The controller of a bathroom standing aid needs a closed front. Behind it are a 25.7 V supply and wiring, so it must keep out hosing to IPX6 and must not feed a fire.

Datum: the flat deck of the housing, z outward, y up from the deck's lower edge.

- The deck is 95 mm wide. A locating lip 1.5 mm high stands on it, with its outside at x ±44.6 and from y 3 to 86.
- Above, a lamp band rises from the deck. Its flank slopes from y 91 at the deck to y 98 at z 41.
- An emergency push switch faces downward at x 0, z 18. It has an M12 body reaching 16 mm inside, an 18 mm nut and a 16 mm sealing washer.
- Stay below z 45.

The controller is changed as a unit and never opened. 400 a year.

As the unit is never opened, I weld the lid to the deck and do without screws, gasket and the leaks they bring. It is moulded in flame-retardant ABS, with 2.5 mm walls and a 41 mm height.

A weld needs one flat rim all round, but the upper end has to follow the sloping lamp band. I let the outer skin run up to the band with a 0.3 mm gap, and close the room with an inner end wall at y 87, 1.4 mm thick at its foot. Its edge lies in the same plane as the other three sides, and the lip locates them all. Flat on flat, an ultrasonic weld melts unevenly and can't be trusted to seal. So the rim carries a ridge for the weld to melt, 0.5 mm high and pointed at 60°, in one unbroken ring along the middle of the three sides and the end wall. It is 0.6 mm wide at its root, which the end wall's 1.4 mm can carry. Until it melts, the lid stands 0.5 mm off the deck, and the upper 1 mm of the lip still locates it.

The lower end leans by about 4°, and the front edges are rounded by 8 mm. The switch hole, 12.2 mm across, lies across the mould's pull. At 400 a year, drilling it after moulding is simpler than a slide in the tool.

The part in CadQuery (millimetres):

```python
"""Control lid. Welded on the housing's deck, over its lip; drilled after moulding for the emergency lowering key.
The brief's datum, the lower edge of the deck, lies here at y -76.6, z 46."""

import math
import cadquery as cq

WALL = 2.5
BOX_HALF, BOX_LOW, BOX_HIGH, BOX_R = 48, -77, 245, 10
DOCK_TOP = 46
BOX_FRONT = 87
BAND_Y, BAND_BASE, BAND_FRONT = 26, 12, 5  # the lamp band: its middle, and its half widths
LID_END, LOWERING_Z = 10, 64  # the lid's inner end wall, and the emergency lowering key in its lower end
CROSS_WALL_T = 1.4
RIDGE_H, RIDGE_POINT, RIDGE_TIP = 0.5, 60, 0.04  # the ridge that the weld melts: height, angle, and a tip as sharp as the tool can give
TOP_SLOPE = 12


def tan(degrees):
    return math.tan(math.radians(degrees))


def outline(low, high, z, inset, rounded=None):
    """The box's plan from low y to high y, set in, at height z; all corners are rounded unless some are selected."""
    return (
        cq.Sketch()
        .rect(2 * (BOX_HALF - 0.7 - inset), high - low - 2 * inset)
        .vertices(rounded)
        .fillet(BOX_R - inset)
        .moved(cq.Location(cq.Vector(0, (low + high) / 2, z)))
    )


def front_body(wall=0.0):
    """Lid, lamp band and battery case share this outer form; with a wall, the room inside it."""
    height = BOX_FRONT - wall - DOCK_TOP
    low, high = BOX_LOW + 0.7, BOX_HIGH - 1
    top_low = low + 2.3 * height / (BOX_FRONT - DOCK_TOP)
    top_high = high - height * (tan(TOP_SLOPE) - tan(1))
    return (
        cq.Workplane("XY")
        .placeSketch(
            outline(low, high, DOCK_TOP, wall),
            outline(top_low, top_high, BOX_FRONT - wall, wall + height * tan(1)),
        )
        .loft(ruled=True)
        .faces(">Z")
        .edges()
        .fillet(8 - wall)
    )


def band_flank(z, beyond=0.0):
    """Where the band's lower flank lies at height z."""
    return BAND_Y - (beyond + BAND_BASE + (BAND_FRONT - BAND_BASE) * (z - DOCK_TOP) / (BOX_FRONT - DOCK_TOP))


def below_band(beyond):
    """All that lies below the band."""
    low, high = DOCK_TOP - 40, BOX_FRONT + 40
    return (
        cq.Workplane("YZ")
        .polyline([(-300, low), (band_flank(low, beyond), low), (band_flank(high, beyond), high), (-300, high)])
        .close()
        .extrude(90, both=True)
    )


def cross_wall(y, rim):
    """An end wall inside a lid or case, which closes its rim in one plane for welding."""
    half, root = CROSS_WALL_T / 2, CROSS_WALL_T / 2 + (BOX_FRONT - rim) * tan(0.5)
    return (
        cq.Workplane("YZ")
        .polyline([(y - half, rim), (y + half, rim), (y + root, BOX_FRONT), (y - root, BOX_FRONT)])
        .close()
        .extrude(60, both=True)
        .intersect(front_body(WALL / 2))
    )


LID_SLOPE = 4.2  # of the lid's lower end
LOWERING_SEAT = cq.Plane(
    origin=(0, BOX_LOW + 0.7 + (LOWERING_Z - DOCK_TOP) * tan(LID_SLOPE), LOWERING_Z),
    xDir=(1, 0, 0),
    normal=(0, -1, tan(LID_SLOPE)),
)


def weld_ridge():
    """Stands out from the rim toward the deck, in one ring along the middle of three sides and the end wall; the weld melts it."""

    def ring(z, way):
        inset = WALL / 2 + way * (RIDGE_TIP / 2 + (z - DOCK_TOP + RIDGE_H) * tan(RIDGE_POINT / 2))
        return outline(BOX_LOW + 0.7, LID_END + WALL / 2, z, inset, "<Y")

    outer, inner = [
        cq.Workplane("XY")
        .placeSketch(ring(DOCK_TOP - RIDGE_H, way), ring(DOCK_TOP + 0.2, way))
        .loft(ruled=True)
        for way in (-1, 1)
    ]
    return outer.cut(inner)


def control_lid_blank():
    return (
        front_body()
        .cut(front_body(WALL))
        .intersect(below_band(0.3))
        .union(cross_wall(LID_END, DOCK_TOP))
        .union(weld_ridge())
    )


lowering_hole = cq.Workplane(LOWERING_SEAT).circle(6.1).extrude(1.5 * WALL, both=True)

result = control_lid_blank().cut(lowering_hole)
```
